A robot's flipper is swung by a worm gear that must run in grease, shut off from dust. This part houses it. 20 a year.

Datum: the wheel's axis is Z, with z = 0 on the robot's centre plane. A second drive faces it across that plane.
- Wheel: 82 mm across, 16 mm wide, middle at z = 25. It is built with its clutch on a hub whose 25 x 37 x 7 ball bearing, at z = 11 to 18, enters with it from +z.
- A cover closes the +z side at z = 47. It has an 85 mm pilot and three M4 screws on a 47.5 mm radius at 95, 215 and 335°.
- Worm: along X, 50 mm below the wheel's axis. Bearings: 35 mm outside at x = -45.9 to -30, and a 14 mm needle cup at x = 20 to 30.
- Gearhead: 44 mm square flange at x = -55, M4 screws on a 36 mm square. A ring, 35 mm outside and 9.1 mm long, centres it in the case and is clamped by it against the larger worm bearing.
- The clutch slips at 110 N m.
- A 17 mm magnet hole on the axis; access from +x to the clutch nut, which lies at z = 34 to 43.
- A lid of 2.5 mm sheet, 27 mm wide, lies against the case at x = 46.5 and shuts that access. Two M3 screws at y = ±9, z = 28 hold it. It bends round onto the -z face, where it carries an encoder over the magnet hole by four screws on a 21 mm square.

The worm's bearings and the wheel's seat must hold 50 mm centres, so all of them are bored in one solid block of 6061. At 20 a year milling needs no pattern or die.

The cavity is 85 mm across, 1.5 mm clear of the wheel, with 2.5 mm of wall and floor. A tube with the same wall wraps the worm, and a thicker block behind it takes the gearhead's screws. The block's face stays 3 mm short of the centre plane.

The block is 26 mm long and ends at x = -29, 1 mm past the 35 mm seat. The tube reaches only 17 mm above the worm's axis, and the seat 17.5 mm: with a block of 24 mm the seat would cut through the tube's +z face, and a slit of 1 x 8.3 mm would bare the bearing's ring to dust.

When the clutch slips, the worm is pushed along by 110 / 0.038 = 2.9 kN. Toward the needle end, a shoulder between the 35 mm seat and the 29 mm bore takes this at about 10 MPa.

The wheel's bearing arrives with the clutch and cannot be pressed from behind, so its seat is a sliding 37 H7. It stands on a raised hub inside the floor.

A flat on the +x side has a 22 x 8.5 mm window, through which the clutch nut is reset and grease goes in.

CAD program (FreeCAD, mm):

```python
"""Gear case. Holds wheel, clutch and worm in 40 g of gear grease. The wheel's axis is Z, with z from the centre plane; the motor comes from -X."""

import math
import FreeCAD as App
import Part
from FreeCAD import Vector

PITCH = {2.5: 0.45, 3: 0.5, 4: 0.7, 5: 0.8, 6: 1, 8: 1.25}
LEAD_IN = 0.5
WORM_DROP = 50
WORM_Y = 25
TILT = 5  # the case is turned by this angle against its cover, which lifts the motor clear of the robot's floor
OUTER_BEARING, OUTER_GAP, NEEDLE_SEAT = (10, 14, 10), 20, 13.97  # needles: they let the worm grow; their seat is R6, as light alloy needs
INNER_BEARING = (15, 35, 15.9)
INNER_GAP = 30
GEARHEAD_X = 55
GEARHEAD_FLANGE = 44
GEARHEAD_HOLES = 36
CASE_IN, CASE_OUT, CASE_R, CAVITY_R, CASE_FLOOR, CASE_FILLET = 6, 47, 45, 42.5, 2.5, 6.5
CASE_BOSS_R, CASE_BOSS_D, WORM_BORE, WORM_TUBE, WORM_TUBE_NOSE, WORM_BLOCK = 47.5, 9, 29, 17, 10, 26  # the block ends 1 past the larger worm bearing's seat, which is wider than the tube
CASE_BEARING, CASE_HUB_D, CASE_LIP_D, CASE_LIP, MAGNET_HOLE = (25, 37, 7), 42, 33.5, 2, 17
CASE_SEAT = CASE_BEARING[1]  # H7: the outer ring stands still under its load, and slides in; the inner ring is tight on the clutch's hub
PAD_X = 46.5
PAD_Y = 17
PAD_CHAMFER = 1.6
CASE_WINDOW = (22, 8.5, 3)
CASE_WINDOW_Z = 37.3
LID_HOLE = (9, 28)
CONE_W = 5
CONE_GAP = 2
CONE_FACE = CONE_GAP / 2 + CONE_W
CLUTCH_IN = WORM_Y - CONE_FACE - 1 - CASE_BEARING[2]
ENCODER_HOLES = 21
ENCODER_RELIEF = (5, 0.5)  # in the back of the case, for the tips of the encoder's screws


def quad(x, y):
    return [(x, y), (-x, y), (-x, -y), (x, -y)]


def polar(radius, *angles):
    return [Vector(radius * math.cos(math.radians(a)), radius * math.sin(math.radians(a)), 0) for a in angles]


def drilled(piece, d, spots, way, depth):
    """Holes that start at the spots and go that way."""
    return piece.cut([Part.makeCylinder(d / 2, depth, spot, way) for spot in spots])


def tapped(piece, size, spots, way, depth):
    """Blind threads; the core hole goes three pitches deeper."""
    piece = drilled(piece, size, spots, way, depth)
    return drilled(piece, round(size - PITCH[size], 1), spots, way, depth + 3 * PITCH[size])


def rims(piece, *circles):
    """The edges that lie on the given (diameter, z) circles about Z."""
    return [e for e in piece.Edges if isinstance(e.Curve, Part.Circle)
            and any(abs(2 * e.Curve.Radius - d) < 0.01 and (e.Curve.Center - Vector(0, 0, z)).Length < 0.01 for d, z in circles)]


def toward(centre, radius, other):
    """The point of a circle that is nearest to another centre."""
    return centre + (other - centre).normalize() * radius


EAST = Vector(1, 0, 0)
WEST = Vector(-1, 0, 0)
UP = Vector(0, 0, 1)
DOWN = Vector(0, 0, -1)
LUG_ANGLES = (90, 210, 330)
CASE_SPOTS = polar(CASE_BOSS_R, *[angle + TILT for angle in LUG_ANGLES])
LID_SPOTS = [Vector(PAD_X, k * LID_HOLE[0], LID_HOLE[1]) for k in (1, -1)]
GEARHEAD_SPOTS = quad(GEARHEAD_HOLES / 2, GEARHEAD_HOLES / 2)
ENCODER_SPOTS = quad(ENCODER_HOLES / 2, ENCODER_HOLES / 2)
WORM_AXIS = (-WORM_DROP, WORM_Y)
BLOCK_IN, TUBE_OUT = WORM_Y - GEARHEAD_FLANGE / 2, WORM_Y + WORM_TUBE


def case_outline(pad, tube):
    """The ring round the wheel with its three bosses, the flat up to y = pad, the block for the worm's bearing and, if asked, the tube round the worm."""
    heel, nose = WORM_BLOCK - GEARHEAD_X, OUTER_GAP + OUTER_BEARING[2]
    block_top, block_bottom = -WORM_DROP + GEARHEAD_FLANGE / 2, -WORM_DROP - GEARHEAD_FLANGE / 2
    side = nose if tube else heel
    wheel, boss_r = Vector(0, 0, 0), CASE_BOSS_D / 2
    top_boss, west_boss, east_boss = CASE_SPOTS

    # centres of the fillets in the inside corners
    far, near = CASE_R + CASE_FILLET, boss_r + CASE_FILLET
    spread = math.degrees(math.acos((CASE_BOSS_R**2 + far**2 - near**2) / (2 * CASE_BOSS_R * far)))
    top_east, top_west, west_ring, east_ring = polar(
        far, LUG_ANGLES[0] + TILT - spread, LUG_ANGLES[0] + TILT + spread,
        LUG_ANGLES[1] + TILT - spread, LUG_ANGLES[2] + TILT - spread)
    x, y = PAD_X + CASE_FILLET, pad + CASE_FILLET
    pad_low = Vector(x, east_boss.y + math.sqrt(near**2 - (x - east_boss.x)**2), 0)
    pad_high = Vector(math.sqrt(far**2 - y**2), y, 0)
    x, y = side + CASE_FILLET, block_top + CASE_FILLET
    under = Vector(x, -math.sqrt(far**2 - x**2), 0)
    west_block = Vector(west_boss.x - math.sqrt(near**2 - (y - west_boss.y)**2), y, 0)

    # each point with the centre of the arc that leads to it, or None after a straight line
    path = [
        (Vector(PAD_X, pad, 0), None),
        (Vector(PAD_X, pad_low.y, 0), None),
        (toward(east_boss, boss_r, pad_low), pad_low),
        (toward(east_boss, boss_r, east_ring), east_boss),
        (toward(wheel, CASE_R, east_ring), east_ring),
        (toward(wheel, CASE_R, under), wheel),
        (Vector(side, under.y, 0), under),
    ]
    if tube:
        corner = Vector(heel + GEARHEAD_FLANGE / 2 - WORM_TUBE, -WORM_DROP - WORM_TUBE, 0)
        reach = CASE_FILLET * math.tan(math.radians(22.5))
        path += [
            (Vector(nose, -WORM_DROP - WORM_TUBE_NOSE, 0), None),
            (Vector(OUTER_GAP + 1, -WORM_DROP - WORM_TUBE, 0), None),
            (corner + Vector(reach, 0, 0), None),
            (corner - Vector(reach, reach, 0) * math.sqrt(0.5), corner + Vector(reach, -CASE_FILLET, 0)),
        ]
    path += [
        (Vector(heel, block_bottom, 0), None),
        (Vector(-GEARHEAD_X, block_bottom, 0), None),
        (Vector(-GEARHEAD_X, block_top, 0), None),
        (Vector(west_block.x, block_top, 0), None),
        (toward(west_boss, boss_r, west_block), west_block),
        (toward(west_boss, boss_r, west_ring), west_boss),
        (toward(wheel, CASE_R, west_ring), west_ring),
        (toward(wheel, CASE_R, top_west), wheel),
        (toward(top_boss, boss_r, top_west), top_west),
        (toward(top_boss, boss_r, top_east), top_boss),
        (toward(wheel, CASE_R, top_east), top_east),
        (toward(wheel, CASE_R, pad_high), wheel),
        (Vector(pad_high.x, pad, 0), pad_high),
        (Vector(PAD_X, pad, 0), None),
    ]
    edges = []
    for (start, _), (end, centre) in zip(path, path[1:]):
        if centre is None:
            edges.append(Part.LineSegment(start, end).toShape())
        else:
            middle = toward(centre, (start - centre).Length, (start + end) * 0.5)
            edges.append(Part.Arc(start, middle, end).toShape())
    return Part.Face(Part.Wire(edges))


pad = PAD_Y

mouth, bearing_top = Vector(-GEARHEAD_X, *WORM_AXIS), CLUTCH_IN + CASE_BEARING[2]

lower = case_outline(pad, tube=True).translated(Vector(0, 0, CASE_IN)).extrude(UP * (TUBE_OUT - CASE_IN))
upper = case_outline(pad, tube=False).translated(Vector(0, 0, TUBE_OUT)).extrude(UP * (CASE_OUT - TUBE_OUT))
worm_block = Part.makeBox(WORM_BLOCK, GEARHEAD_FLANGE, CASE_IN - BLOCK_IN,
                          Vector(-GEARHEAD_X, -WORM_DROP - GEARHEAD_FLANGE / 2, BLOCK_IN))
case = lower.fuse(upper).fuse(worm_block).removeSplitter()

case = drilled(case, 2 * CAVITY_R, [Vector(0, 0, CASE_OUT)], DOWN, CASE_OUT - CASE_IN - CASE_FLOOR)
hub = Part.makeCylinder(CASE_HUB_D / 2, bearing_top - CASE_IN, Vector(0, 0, CASE_IN))
case = case.fuse(hub).removeSplitter()
for d, depth in ((CASE_SEAT, CASE_BEARING[2]), (CASE_LIP_D, CASE_BEARING[2] + CASE_LIP), (MAGNET_HOLE, bearing_top)):
    case = drilled(case, d, [Vector(0, 0, bearing_top)], DOWN, depth)
case = case.makeChamfer(LEAD_IN, rims(case, (CASE_SEAT, bearing_top), (2 * CAVITY_R, CASE_OUT)))

# for the grease gun, and for the key and the hook spanner of the clutch's nut
wall = 2 * (PAD_X - CAVITY_R)
width, height, radius = CASE_WINDOW
window = Part.makeBox(wall, width, height, Vector(PAD_X - wall, -width / 2, CASE_WINDOW_Z - height / 2))
window = window.makeFillet(radius, [e for e in window.Edges if e.BoundBox.XLength > 1])
case = case.cut(window)
case = drilled(case, 3, LID_SPOTS, WEST, wall)

case = drilled(case, ENCODER_RELIEF[0], [Vector(x, y, CASE_IN) for x, y in ENCODER_SPOTS], UP, ENCODER_RELIEF[1])

# room for the lid's bend
x = PAD_X - PAD_CHAMFER
bend = Part.Face(Part.makePolygon([
    Vector(x, -CASE_R, CASE_IN),
    Vector(x + CASE_BOSS_D, -CASE_R, CASE_IN),
    Vector(x + CASE_BOSS_D, -CASE_R, CASE_IN + CASE_BOSS_D),
    Vector(x, -CASE_R, CASE_IN),
]))
case = case.cut(bend.extrude(Vector(0, 2 * CASE_R, 0)))

case = tapped(case, 4, [spot + Vector(0, 0, CASE_OUT) for spot in CASE_SPOTS], DOWN, 10)
for d, depth in ((INNER_BEARING[1], GEARHEAD_X - INNER_GAP), (WORM_BORE, GEARHEAD_X + OUTER_GAP - 1), (NEEDLE_SEAT, 2 * GEARHEAD_X)):
    case = drilled(case, d, [mouth], EAST, depth)
case = case.cut(Part.makeCone(INNER_BEARING[1] / 2 + LEAD_IN, INNER_BEARING[1] / 2 - LEAD_IN, 2 * LEAD_IN, mouth, EAST))
case = tapped(case, 4, [mouth + Vector(0, y, z) for y, z in GEARHEAD_SPOTS], EAST, 8)

result = case
Part.show(result)
```
